- Centres the aluminium mounting plate of a deburring head on a robot's flange, each time the head is fitted.
- Plate: 11 mm thick, with a 16 mm through bore whose edge is chamfered 0.5 mm. The ring stays in the plate for good.
- Robot flange: a 20 H7 recess, at least 3 mm deep, which lies flat on the plate. Four M5 screws and a 5 mm dowel hold and clock the joint.
- Load if the screws slacken: 75 N of cutting force and 27 N of weight, taken as 102 N sideways.
- Rental use: fitted and removed every few weeks, often by people new to it, among dust and oil.
- 300 a year.

A spigot cut in the aluminium plate would be bruised by repeated fitting, so the locating edge is a separate ring of 303 stainless. It also needs no coating that could wear off the fit.

The 19.99 mm spigot stands 2.5 mm proud, inside the 3 mm recess. Its 0.5 mm chamfer helps the fitter find the hole. About 1.8 mm of straight length remains, so 102 N gives 102 / (20 x 1.8) = 3 MPa.

The 16.05 mm shank presses into the 16 mm bore. It is 9 mm long, so it ends 2 mm inside the plate's far face, and the step under the spigot sets its depth. A 12 mm bore leaves 2 mm of wall in the shank.

Shank and spigot are turned in one chucking, since any offset between them would shift the whole head.

CAD program (build123d, mm):

```python
"""Centring ring."""

import math
from build123d import *

class Round(float):
    """In a turned outline: this corner is rounded. A plain number there is a chamfer."""


class Dome(float):
    """In a turned outline: the point is reached along a sphere of this radius."""


def sin(angle):
    return math.sin(math.radians(angle))


def tan(angle):
    return math.tan(math.radians(angle))


EDGE, LEAD_IN = 0.3, 0.5
FLANGE_PILOT = 20
FLANGE_PILOT_L = 2.5
FLANGE_SHANK = 16.05
FLANGE_SHANK_L = 9
CENTRING_OUT = [(FLANGE_SHANK, -FLANGE_SHANK_L, LEAD_IN), (FLANGE_SHANK, 0), (FLANGE_PILOT - 0.01, 0, 0.2), (FLANGE_PILOT - 0.01, FLANGE_PILOT_L, LEAD_IN)]
CENTRING_IN = [(12, -FLANGE_SHANK_L, EDGE), (12, FLANGE_PILOT_L, EDGE)]


def chain(points, inside=False):
    """A turned outline (diameter, z) with its corners worked in, from face to face: (radius, z, the centre of the arc that ends here)."""
    corners = [Vector(p[0] / 2, p[1]) for p in points]
    face = Vector(9 if inside else -9, 0)
    around, nodes = [corners[0] + face, *corners, corners[-1] + face], []
    for before, at, after, point in zip(around, around[1:], around[2:], points):
        how = point[2] if len(point) > 2 else 0
        a, b = (before - at).normalized(), (after - at).normalized()
        if isinstance(how, Dome):
            rise = math.sqrt(how**2 - at.X**2)
            centre = min((at.Y - rise, at.Y + rise), key=lambda z: abs(math.hypot(before.X, before.Y - z) - how))
            nodes.append((at, Vector(0, centre)))
        elif isinstance(how, Round):
            half = a.get_angle(b) / 2
            nodes += [(at + a * how / tan(half), None), (at + b * how / tan(half), at + (a + b).normalized() * how / sin(half))]
        else:
            nodes += [(at + a * how, None), (at + b * how, None)] if how else [(at, None)]
    return [(p.X, p.Y, c and (c.X, c.Y)) for p, c in nodes]


def section(outside, inside=None):
    """The half section between two turned outlines, to revolve about z."""
    sides = chain(outside), chain(inside or [(0, outside[0][1]), (0, outside[-1][1])], inside=True)
    edges = []
    for nodes in sides:
        for (r0, z0, _), (r1, z1, centre) in zip(nodes, nodes[1:]):
            a, b = Vector(r0, 0, z0), Vector(r1, 0, z1)
            if centre:
                c = Vector(centre[0], 0, centre[1])
                edges.append(Edge.make_three_point_arc(a, c + (a + b - c * 2).normalized() * (a - c).length, b))
            elif (a - b).length > 1e-6:
                edges.append(Edge.make_line(a, b))
    for end in (0, -1):
        a, b = (Vector(nodes[end][0], 0, nodes[end][1]) for nodes in sides)
        if (a - b).length > 1e-6:
            edges.append(Edge.make_line(a, b))
    return Face(Wire.combine(edges)[0])


with BuildPart() as ring:
    revolve(section(CENTRING_OUT, CENTRING_IN), Axis.Z)

result = ring.part
```
